A hip bag holds the pumps and electronics of a knee brace. Its lid is hinged along the bottom edge and would fall right down when unzipped. It should stop at about 100° so that the unit can be serviced.

- Sewing places: the bag's side wall and the inside of the lid, both about 92 mm from the hinge.
- At 100° the two seams' near ends are 160 mm apart. With the lid shut they are close together.
- With the lid shut, whatever crosses the bag must clear the motors' mount, whose top is 45 mm above the bag's back. The lid's inside is at 83.5 mm.
- Load: the lid with a filled outer pocket, about 20 N of pull.
- The bag's cloth is thin, so the seams need some length. 20 a year.

A link that is 160 mm long when open and nearly nothing when shut should fold, so it is a tape. A 10 mm width at 1 mm thickness sees 20 / 10 = 2 N/mm², and any sewing-room tape holds that.

The free length sets the angle: 160 mm between the seams comes taut at 100°. Each end adds a 15 mm lap for stitching, which spreads the pull over the thin cloth. The cut length is therefore about 190 mm.

With the lid shut, the tape runs up the side wall, crosses the bag about 54 mm above its back, turns up and returns along the lid. That keeps it some 8 mm above the motors' mount.

The part in CadQuery (millimetres):

```python
"""Lid stay."""

import cadquery as cq

CLOTH = 1
THIN = 0.5
BAG_WIDTH = 170
BAG_THICK = 84
GUSSET_TOP = 62
SEAM = 6
LID_STAY_FOLD = 9
LID_STAY_LAP = 15
LID_STAY_WIDTH = 10

# From the gusset, just under the zip's tape, to the lid; it lies folded while the lid is shut.
wall, low, lid, bend = (BAG_WIDTH - CLOTH) / 2 - THIN, GUSSET_TOP - SEAM - 2 * CLOTH, BAG_THICK - THIN - CLOTH / 2, 2.5
width = LID_STAY_WIDTH
thickness = CLOTH

half = thickness / 2
start, end = low - bend - LID_STAY_LAP, wall - SEAM / 2
inner, outer = bend - half, bend + half

# Outline of the folded strip: x, y and corner radius
outline = [
    (wall + half, start, 0),
    (wall + half, low + half, outer),
    (LID_STAY_FOLD + half, low + half, inner),
    (LID_STAY_FOLD + half, lid - half, inner),
    (end, lid - half, 0),
    (end, lid + half, 0),
    (LID_STAY_FOLD - half, lid + half, outer),
    (LID_STAY_FOLD - half, low - half, outer),
    (wall - half, low - half, inner),
    (wall - half, start, 0),
]

result = (
    cq.Workplane("XY")
    .workplane(offset=-width / 2)
    .polyline([(x, y) for x, y, _ in outline])
    .close()
    .extrude(width)
)
for x, y, radius in outline:
    if radius:
        result = result.edges(cq.selectors.NearestToPointSelector((x, y, 0))).fillet(radius)
```
